An underwater vehicle's crash frame has two upright side loops of 31.75 mm stainless tube, parallel and 606 mm apart between centrelines. This part ties them together low at the bow, square to both, at a place where each loop is bent to a centreline radius of 90 mm. A bought rubber bumper, 472 mm long with a bore for 25.4 mm, goes round its middle. At worst the vehicle leans on a pile with 370 N at mid-span, in sea water. We need 24 a year.

The bumper's bore sets the outside at 25.4 mm, and welding to stainless loops in the sea points to 316 tube. With a 1.2 mm wall the section modulus is 527 mm³. Taken as simply supported over 573 mm, 370 N bends it with 53 N m, or 100 MPa; welded 316 yields at about 205.

The tube is sawn and both ends are coped to sit round the loops. A straight cope of the loop's own radius would foul, because the loop curves away within the width of the joint by up to about 0.3 mm at the surface. So the cope's radius is 0.4 mm larger, 16.3 mm, and the weld fills the gap. The tips of the cope are cut off square at 292 mm from the middle, so no feather edge is left to burn away. The tube is polished after welding.

CAD program (build123d, mm):

```python
"""Bow bar."""

from build123d import *

TUBE, TUBE_WALL = 31.75, 1.2
LOOP_Y = 303
BAR = 25.4
BAR_WALL = TUBE_WALL
COPE_GAP = 0.4


def coped(d, cope, ear):
    """A cross tube along x, notched at both ends for the side loops, which run along z."""
    with BuildPart() as tube:
        with BuildSketch(Plane.YZ):
            Circle(d / 2)
            Circle(d / 2 - BAR_WALL, mode=Mode.SUBTRACT)
        extrude(amount=LOOP_Y - ear, both=True)
        with GridLocations(2 * LOOP_Y, 1, 2, 1):
            Cylinder(cope, 2 * d, mode=Mode.SUBTRACT)
    return tube.part


BOW_COPE = (BAR, TUBE / 2 + COPE_GAP, 11)

result = coped(*BOW_COPE)
```
